Job: show two slotted light switches whether a small lift is at home or raised.

Datum: the lift arm's front face, on its centre line, at the arm's underside with the lift at home. The arm is 36 mm wide and 8 mm high, with M3 threads 13 mm to each side, 4 mm up. The switches' slots are open from 32 to 40 mm left of centre. They are 5 mm wide, centred 0.5 mm ahead of the arm's face. The lower beam is 21.5 mm below the datum, the upper one 13 mm.

The lift's stops are at -1 and +4.5 mm, and its working height is 3.4 mm. The lower beam must be cut between home and the lower stop. The upper beam must be cut at home and free at working height. A motor tower, 27 mm to each side, stands 7 mm below the datum. No load; cleanroom; 60 a year.

Both signals can come from one flat blade, so I laser it from 1 mm stainless 304 without a bend. Screwed to the arm's face, the sheet lies in the middle of the slots, with 2 free on each side.

A strip 8 high carries two 3.4 holes and runs left past the tower. There a blade hangs from 34 to 45 left of centre and enters the slots by 6.

Its tip is 21 below the datum. It therefore meets the lower beam at a lift of -0.5, halfway to the stop.

A notch 2.5 high, from 15 to 17.5 below the datum, serves the upper beam. At home the beam meets solid sheet. It is free from a lift of 2.0 to 4.5, and 3.4 lies well inside that. The notch leaves 5 of sheet outside it, so the tip stays joined.

The model, in CadQuery:

```python
"""Lift flag, drawn flat: y is up, and z points forward from the arm's face. Its tip cuts the lower beam just below home; its notch frees the upper one at working height."""

import cadquery as cq

CLEAR = {2: 2.4, 3: 3.4, 4: 4.5, 5: 5.5}
ARM_T = 8
FLAG_T = 1
FLAG_SCREW_X = 13
BLADE_X = (-41, -34)
BLADE_DROP = 21
BLADE_NOTCH = (3.5, 2.5)


(outer, inner), (rise, gap), end = BLADE_X, BLADE_NOTCH, FLAG_SCREW_X + 5

part = (
    cq.Workplane("XY")
    .polyline([(end, 0), (end, ARM_T), (outer - 4, ARM_T), (outer - 4, -BLADE_DROP), (inner, -BLADE_DROP), (inner, 0)])
    .close()
    .extrude(FLAG_T)
)
part = part.edges("|Z").edges(cq.selectors.NearestToPointSelector((outer - 4, ARM_T, FLAG_T / 2))).fillet(3)
part = part.edges("|Z").edges(cq.selectors.NearestToPointSelector((inner, 0, FLAG_T / 2))).fillet(1)

notch = (
    cq.Workplane("XY")
    .box(inner - outer - 1, gap, FLAG_T, centered=False)
    .translate((outer + 1, rise - BLADE_DROP, 0))
)
screws = (
    cq.Workplane("XY")
    .pushPoints([(-FLAG_SCREW_X, ARM_T / 2), (FLAG_SCREW_X, ARM_T / 2)])
    .circle(CLEAR[3] / 2)
    .extrude(FLAG_T)
)

result = part.cut(notch).cut(screws)
```
